The camera beside a robot's tool must return to the same place whenever it is refitted. This part carries it. Datum: tool axis, z = 0 at the tool face, camera toward -y.

- Host: an 86 mm cylinder with M4 threads 36° either side of -y, and two 3 mm pins, a round one at x = 11 and a diamond one at x = -11, that point along -y and stand 4 mm proud; all at z = -43. The screws must be reached from outside.
- Camera: 29 mm square, 95 g, 2 W, lens axis at y = -79, two M3 threads at x = ±10, two 3 mm pin holes 10 mm either side in y. Its back sits at z = -46.
- Lamp board: four M3 posts at x = ±21, y = -59 and -93.
- Cover: 70 × 53 mm, 19 mm corners, 2 mm wall, centred at y = -76, glued on from z = -36.
- Leads cross at z = -41 through a 7 mm hole.
- Fabric passes at z = -52.
- 1,000 a year.

One rigid piece between host and camera keeps the aim, so the tray is milled from 6061 flat bar and cross drilled. Aluminium also leads the camera's 2 W into the host.

Its back is a saddle cut to the 86 mm cylinder. Two ears, 4.5 mm thick, reach round to the M4 threads, so the screws go in from outside. Two reamed holes take the host's pins and fix the position; the screws only clamp. The diamond pin leaves the distance between the two free, so a small error in it does not jam the tray. Both pins point the same way, so the tray slides straight on.

The floor is 4 mm thick, from z = -50 to -46, which leaves 2 mm behind it for the camera's screw heads under the fabric. It has two reamed holes for the pins that locate the camera, again one round and one diamond, and the threads for the lamp board's posts.

Walls of 4 mm rise to z = -36. A 2 mm lip stands on them, set in by 2.15 mm, so the cover slips over it with 0.15 mm for glue and sits flush outside.

CAD program (build123d, mm):

```python
"""Camera tray."""

from collections import namedtuple
from math import pi, radians, tan
from types import SimpleNamespace
from build123d import *

Wave = namedtuple("Wave", "width strip waves free")  # a wave spring washer
LARGE = SimpleNamespace(
    name="Large", gear="size 25, high torque, mean 140 Nm, peak 204 Nm", rated=132, peak=180, speed=180, motor="1.7 Nm 3100 rpm, with thermistor",
    phase_amps=14.5, phase_wire="AWG14", trunk_amps=4, trunk_wire="AWG20", data_wire="AWG26",
    mouth=20, mouth_r=59, barrel_r=62, chamber_r=58, rim=123, top=151,  # housing and cap
    port_z=82, port_y=64, port_r=58, port_floor=52, collar=10, spigot_r=54, dowel_r=48, screw=4, collar_screw=10, collar_count=12,
    ring_r=43, flex_r=31.5, ring_top=24, roller_top=42, brim_top=45, gear_top=49, gear_r=55,  # strain wave gear
    output_circle=38.5, output_seat=5, output_screw=25, gear_circle=51, gear_screw=35, flange_seal=65, plate_seal=91, cord=1.5,
    bearing="6807", journal=35, bearing_d=47, front_bearing=6, rear_bearing=36, seal_d=47, seal_w=5,
    bearing_wave=Wave(2.5, 0.4, 4, 3.5),  # 43 N at 700 MPa
    shaft_bore=25, tube_boss=(27, 22), cam_seat=37, cam_top=28, shoulder_d=39, rotor_seat=33, brake_seat=30, flat=14, clip_groove=28.6, clip=1.5,
    stator_r=44.5, air_r=26.5, stack=(54.5, 77.5), winding=4, deck=88.5, lead_r=42.5, lead_pitch=2.5, lead_hole=10,
    disc_r=38, window_r=29, slider_r=33, guide_r=24, ratchet_r=19.5, lever_x=29, solenoid_y=33, pivot_y=45, ratchet_slip="8 to 16",
    brake_wave=Wave(6, 0.7, 4, 4.1),  # 210 N, so it slips at 2.4 Nm, 1.8 times what gravity asks of J2
    read_head="iC-MU", pole_pairs=64, pole_width=1.28,
    tube_d=22, tube_wall=1.5, neck_play=0.22, post_r=49, board_r=55, board_flat=41, teeth=56,
    tie_r=16, tube_plug_r=38, port_plug=(-22, 34), blades=(-27, 3), lengths=dict(motor=58, thermistor=60, brake=24, tube=29, port=40, tube_coax=55, port_coax=55),
    grams=dict(cam=140, flexspline=170, ring=250, inner=330, outer=420, stator=630, rotor=220, bearing=14))
SMALL = SimpleNamespace(
    name="Small", gear="size 17, mean 39 Nm, peak 54 Nm", rated=39, peak=54, speed=225, motor="0.5 Nm 3800 rpm",
    phase_amps=5, phase_wire="AWG20", trunk_amps=2.1, trunk_wire="AWG22", data_wire="AWG28",
    mouth=14, mouth_r=44, barrel_r=46, chamber_r=42.5, rim=91, top=122,
    port_z=60, port_y=46, port_r=43, port_floor=38, collar=8, spigot_r=39.5, dowel_r=35, screw=3, collar_screw=8, collar_count=8,
    ring_r=30.5, flex_r=22, ring_top=20, roller_top=33, brim_top=35, gear_top=38, gear_r=40,
    output_circle=27, output_seat=4, output_screw=20, gear_circle=37, gear_screw=25, flange_seal=46, plate_seal=65, cord=1,
    bearing="6804", journal=20, bearing_d=32, front_bearing=5, rear_bearing=26, seal_d=30, seal_w=4,
    bearing_wave=Wave(2.5, 0.4, 3, 3),  # 34 N at 640 MPa
    shaft_bore=14.5, tube_boss=(15.5, 16), cam_seat=22, cam_top=23, shoulder_d=23.5, rotor_seat=19, brake_seat=18, flat=8.4, clip_groove=17, clip=1.2,
    stator_r=32, air_r=18.5, stack=(43, 54), winding=3.5, deck=64.5, lead_r=31.5, lead_pitch=1.5, lead_hole=8,
    disc_r=28, window_r=21.5, slider_r=25, guide_r=17, ratchet_r=12.5, lever_x=21.5, solenoid_y=23.5, pivot_y=32, ratchet_slip="3 to 6",
    brake_wave=Wave(4.5, 0.4, 4, 4.5),  # 90 N: slips at 0.75 Nm; 0.3 of wear or scatter changes that by an eighth
    read_head="iC-MU150", pole_pairs=32, pole_width=1.5,
    tube_d=13, tube_wall=1, neck_play=0.16, post_r=35, board_r=40, board_flat=28, teeth=40,
    tie_r=12, tube_plug_r=26, port_plug=(-15, 23), blades=(-19, 4), lengths=dict(motor=53, brake=24, tube=20, port=22, tube_coax=50, port_coax=45),
    grams=dict(cam=50, flexspline=65, ring=120, inner=125, outer=175, stator=210, rotor=60, bearing=9))
BEARING_WIDTH = 7
FIRST_POST, POSTS = 18, (8, 7, 6, 15)  # under the encoder board; under the driver board, under the gear bridge, over the position board, and beside it
BOARD = 1.6
READ_HEAD, READ_GAP, TRACK_PITCH = 0.9, 0.4, 3.6  # the motor encoder: height of its chip, air over the ring, from master track to nonius track
GEAR_MODULE = 0.5
GEAR_HUB = 3
GEAR_KEY = 3
GEAR_BRIDGE = 3
PRELOAD = 2
SLIDER = 3
RATCHET = 2
SLIDER_Z = 2.5
RATCHET_Z = 10
RATCHET_HUB = (2.5, 6)
CATCH_GAP = 0.7
Pin = namedtuple("Pin", "foot_d foot shank_d shank head_d")
CATCH_PIN = Pin(6, SLIDER, 7.5, RATCHET_Z - SLIDER_Z - SLIDER - 1, 0)
for s in (LARGE, SMALL):
    s.band_r = s.mouth_r + s.collar / 4
    s.boss_top = s.front_bearing + BEARING_WIDTH
    s.encoder_board = s.deck + PRELOAD + FIRST_POST
    s.driver_board = s.encoder_board + BOARD + POSTS[0]
    s.position_board = s.driver_board + BOARD + POSTS[1] + GEAR_BRIDGE
    s.shaft_top = s.encoder_board - READ_HEAD - READ_GAP
    s.tube = (1, s.driver_board + BOARD + GEAR_HUB + GEAR_KEY)
    s.tube_mouth = s.position_board + BOARD
    s.gear_centres = s.teeth * GEAR_MODULE
    s.header_x = s.board_r - 4.5
    s.lead_way = s.disc_r + 1 + s.lead_hole / 2  # a wall keeps the leads off the brake disc
    s.ball_bearing = (s.journal, s.bearing_d, BEARING_WIDTH)
    s.ratchet_seat = s.deck + RATCHET_Z + RATCHET - RATCHET_HUB[1]
    s.coax_sockets = (s.tube_d / 2 + 8, 8.5)
    s.catch_r = s.ratchet_r + CATCH_GAP + CATCH_PIN.shank_d / 2
    s.master_track = s.pole_pairs * s.pole_width / pi
    s.encoder_r = round(s.master_track + TRACK_PITCH / 2)
POD_REAR = (70, 53)
POD_CORNER = 19
POD_Y = -76
POD_WALL = 2
POD_BACK, POD_JOINT, POD_FLOOR, POD_LIP, SADDLE_FILLET = -50, -36, 4, 2, 6.2
POD_LEAD_Z, POD_PIN_X, POD_SCREW_Z, POD_SCREW_ANGLE, POD_EAR = -41, 11, -43, 36, (4.5, 10)
LENS_Y = -79
POD_POSTS = [(x, y) for y in (-59, -93) for x in (-21, 21)]
CAMERA_SCREW_X = 10
POD_PIN = (3, 8)
PITCH = {2: 0.4, 3: 0.5, 4: 0.7, 5: 0.8, 6: 1, 8: 1.25, 10: 1.5}
CLEAR = {2: 2.4, 3: 3.4, 4: 4.5, 6: 6.6, 8: 9, 10: 11}
UP, DOWN = (0, 0, 1), (0, 0, -1)
Bore = namedtuple("Bore", "at along d depth thread kind sink pitch", defaults=(0, "drill", 0, 0))


def outline(points, plane=Plane.XY):
    return plane * Face(Wire.make_polygon([(*p, 0) for p in points]))


def tap_drill(hole):
    return round((hole.d - (hole.pitch or PITCH[hole.d])) * 10 + 0.01) / 10


def drill(holes):
    """Takes the holes out of the part being built."""
    cutters = []
    for h in holes:
        r = tap_drill(h) / 2 if h.thread else h.d / 2
        mouth = [(h.sink / 2, 0), (h.d / 2, (h.sink - h.d) / 2)] if h.sink else [(h.d / 2, 0)]
        step = [(h.d / 2, h.thread), (r, h.thread)] if h.thread else []
        point = 0 if h.kind == "flat" else r * tan(radians(31))
        cutter = Solid.revolve(outline([(0, 0), *mouth, *step, (r, h.depth), (0, h.depth + point)], Plane.XZ), 360, Axis.Z)
        cutters.append(Plane(h.at, z_dir=h.along) * cutter)
    add(cutters, mode=Mode.SUBTRACT)


def tapped(at, along, d, length, pitch=0):
    return Bore(at, along, d, length + 2 * (pitch or PITCH[d]), length, pitch=pitch)


def point(place, *xyz):
    return tuple((place * Pos(*xyz)).position)


def way(place, xyz):
    return tuple((place * Pos(*xyz)).position - place.position)


def radial(r, angle, z):
    """A place on a cylinder, its z pointing outward."""
    return Rot(0, 0, angle) * Pos(r, 0, z) * Rot(0, 90, 0)


def rounded(size, corner, y=0, z=0, grow=0):
    with BuildSketch(Plane((0, y, z)), mode=Mode.PRIVATE) as sketch:
        RectangleRounded(size[0] + 2 * grow, size[1] + 2 * grow, corner + grow)
    return sketch.sketch.face()


POD_EARS = [radial(SMALL.port_r, side * POD_SCREW_ANGLE - 90, POD_SCREW_Z) for side in (1, -1)]
POD_PINS = [Pos(side * POD_PIN_X, -(SMALL.port_r ** 2 - POD_PIN_X ** 2) ** 0.5, POD_SCREW_Z) * Rot(90, 0, 0) for side in (1, -1)]
POD_ROOM = POD_WALL + 2  # the tray's wall
CAMERA_PINS = [(0, side * CAMERA_SCREW_X) for side in (1, -1)]
POD_TRAY_HOLES = ([Bore(point(p, 0, 0, POD_EAR[0]), way(p, DOWN), CLEAR[4], POD_EAR[0] + 1) for p in POD_EARS] + [Bore((0, 1 - SMALL.port_r, POD_LEAD_Z), (0, -1, 0), 7, 12.5)]
                  + [Bore(point(p, 0, 0, -1), way(p, UP), POD_PIN[0], POD_PIN[1] / 2 + 1.5, kind="ream") for p in POD_PINS]
                  + [Bore((x, LENS_Y + y, POD_BACK + POD_FLOOR), DOWN, POD_PIN[0], POD_FLOOR + 0.5, kind="ream") for x, y in CAMERA_PINS]
                  + [Bore((side * CAMERA_SCREW_X, LENS_Y, POD_BACK + POD_FLOOR), DOWN, CLEAR[3], POD_FLOOR + 0.5) for side in (1, -1)]
                  + [tapped((x, y, POD_BACK + POD_FLOOR), DOWN, 3, POD_FLOOR + 1) for x, y in POD_POSTS])


def tray_outline():
    """The pod stands on a saddle, whose two ears are screwed to the end module from outside."""
    turned, face = Rot(0, 0, POD_SCREW_ANGLE), -SMALL.port_r - POD_EAR[0]
    corner = point(turned.inverse(), POD_REAR[0] / 2 - POD_CORNER, POD_Y + POD_REAR[1] / 2 - POD_CORNER, 0)[:2]
    x = corner[0] + ((POD_CORNER + SADDLE_FILLET) ** 2 - (face - SADDLE_FILLET - corner[1]) ** 2) ** 0.5  # where the blend from the pod's corner meets the ear
    ear = [point(turned, *p, 0)[:2] for p in ((POD_EAR[1] / 2, 5 - SMALL.port_r), (POD_EAR[1] / 2, face), (x, face), (x, face - SADDLE_FILLET), corner)]
    saddle = [*ear[::-1], *((-x, y) for x, y in ear)]
    with BuildSketch(mode=Mode.PRIVATE) as tray:
        Polygon(*saddle, align=None)
        with Locations(saddle[1], saddle[-2]):
            Circle(SADDLE_FILLET, mode=Mode.SUBTRACT)
        add(rounded(POD_REAR, POD_CORNER, POD_Y))
        Circle(SMALL.port_r, mode=Mode.SUBTRACT)
    return tray.sketch.face()


with BuildPart() as tray:
    extrude(Pos(0, 0, POD_BACK) * tray_outline(), POD_JOINT - POD_BACK)
    extrude(rounded(POD_REAR, POD_CORNER, POD_Y, POD_JOINT, -POD_WALL - 0.15), POD_LIP)
    extrude(rounded(POD_REAR, POD_CORNER, POD_Y, POD_BACK + POD_FLOOR, -POD_ROOM), 20, mode=Mode.SUBTRACT)
    drill(POD_TRAY_HOLES)

result = tray.part
```
